- Lid half of an armrest's hinge, 120,000 a year.
- Datum: the hinge pin's axis. x runs forward along the lid; heights are measured from the lid's screw bosses, where the axis lies at 12.5 mm.
- Lid: four 4.2 mm screws at x = 21.5 and 35, 32 mm each side of centre.
- Pin: 6 mm. At one end it is pressed in by a 6.25 mm knurl, which must hold 3 N·m.
- Between its bearings on the pin sits the console's half: 82 mm long over its bush flanges, 13 mm across its barrel. It needs about 0.3 mm of end play a side.
- The console's plate is 82 mm wide, its near face 6.5 mm from the axis. Shut, it stands square to the bosses. After 98° of opening it points rearward, 8° past parallel, and must be stopped there.
- Load at that stop: 21 N·m.
- Car cabin, must not rust.

The stop decides this part. The plate can only be caught close to the pin, about 10 mm out, so 21 N·m becomes some 2,200 N. That is a job for steel: S355 sheet, 2.5 mm thick, from a progressive die.

The leaf is a U. Its back lies on the bosses and takes four 4.6 mm holes. Its two ears stand 82.6 mm apart inside, outside the console's half, and leave 0.3 mm a side.

From the rear edge of each ear a tab is turned inward. The plate lands on the tabs' top edges, so each takes its 1,100 N edge-on, where sheet is stiff, and not across its thickness. The tabs' height sets the 98°.

The pin's holes begin only 3 mm from the tabs' bends. Punched in the flat they would be pulled out of round, so both are drilled in line after bending. The leaf is then electrocoated all over.

The part in OpenSCAD (millimetres):

```openscad
// Moving leaf.

$fn = 96;
eps = 0.01;

CLEAR_D = 4.6;
HINGE_PIN_D = 6;
OPENING = 98;
SHEET = 2.5;
BEND_R = 2;
BEND = BEND_R + SHEET;
LEAF_PIN = 9;
KNUCKLE_Y = 40;
BUSH_WALL = 1;
END_PLAY = 0.3;
BRACKET_Y = KNUCKLE_Y + BUSH_WALL + END_PLAY + SHEET;
BRACKET_PIN = 12.5;
TAB_X = -8;
TAB_Y = 34;
TAB_LOW = 6;
PAST = OPENING - 90;
TAB_TOP = BRACKET_PIN + (LEAF_PIN - SHEET) / cos(PAST) + (TAB_X - SHEET) * tan(PAST);
WEB_L = 41.5;
BRACKET_EAR = [
    [WEB_L, 0], [WEB_L, 10, 3], [12, 13.5, 6], [3, 20, 6], [TAB_X + BEND_R, TAB_TOP],
    [TAB_X + BEND_R, TAB_LOW], [-4, TAB_LOW, 1.3], [-4, 0]
];  // x, z, corner radius
BRACKET_HOLES = [for (x = [21.5, 35], y = [-32, 32]) [x, y]];

function unit(v) = v / norm(v);

// Points of an arc about c, from angle a0 through sweep.
function arc(c, r, a0, sweep, n = 24) =
    [for (i = [0 : n]) c + r * [cos(a0 + sweep * i / n), sin(a0 + sweep * i / n)]];

// The arc that rounds corner p between its neighbours a and b.
function fillet(a, p, b, r) =
    let (
        u = unit(a - p),
        v = unit(b - p),
        turn = atan2(cross(-u, v), -u * v),
        start = p + u * r * tan(abs(turn) / 2),
        c = p + unit(u + v) * r / cos(turn / 2),
        d = start - c
    )
    arc(c, r, atan2(d.y, d.x), turn);

// Outline through corners [x, y] or [x, y, radius].
function rounded(corners) =
    let (n = len(corners), p = [for (c = corners) [c[0], c[1]]])
    [
        for (i = [0 : n - 1])
            each len(corners[i]) > 2
                ? fillet(p[(i + n - 1) % n], p[i], p[(i + 1) % n], corners[i][2])
                : [p[i]]
    ];

// Section of a long block standing on z0, its two lower edges rounded.
module trough(half, z0, radius) {
    hull() {
        for (side = [-1, 1])
            translate([side * (half - radius), z0 + radius])
                circle(r = radius);
        translate([-half, z0 + radius])
            square([2 * half, 2 * BRACKET_PIN - radius]);
    }
}

// the U of sheet, standing on its back
module channel() {
    rotate([90, 0, 90])
        linear_extrude(2 * (WEB_L + 1), center = true)
            difference() {
                trough(BRACKET_Y, 0, BEND);
                trough(BRACKET_Y - SHEET, SHEET, BEND_R);
            }
}

module ear() {
    rotate([90, 0, 0])
        linear_extrude(2 * (BRACKET_Y + 1), center = true)
            difference() {
                polygon(rounded(BRACKET_EAR));
                translate([0, BRACKET_PIN])
                    circle(d = HINGE_PIN_D);
            }
}

// a tab turned in from each ear stops the open lid
module tab() {
    bend_x = TAB_X + BEND_R;
    bend_y = BRACKET_Y - BEND;  // centre of the bend
    translate([0, 0, TAB_LOW])
        linear_extrude(TAB_TOP - TAB_LOW)
            polygon(concat(
                [[TAB_X - SHEET, TAB_Y]],
                arc([bend_x, bend_y], BEND, 180, -90),
                [[bend_x + eps, BRACKET_Y], [bend_x + eps, BRACKET_Y - SHEET]],
                arc([bend_x, bend_y], BEND_R, 90, 90),
                [[TAB_X, TAB_Y]]
            ));
}

module holes() {
    for (p = BRACKET_HOLES)
        translate([p.x, p.y, -eps])
            cylinder(d = CLEAR_D, h = SHEET + 2 * eps);
}

difference() {
    union() {
        intersection() {
            channel();
            ear();
        }
        tab();
        mirror([0, 1, 0]) tab();
    }
    holes();
}
```
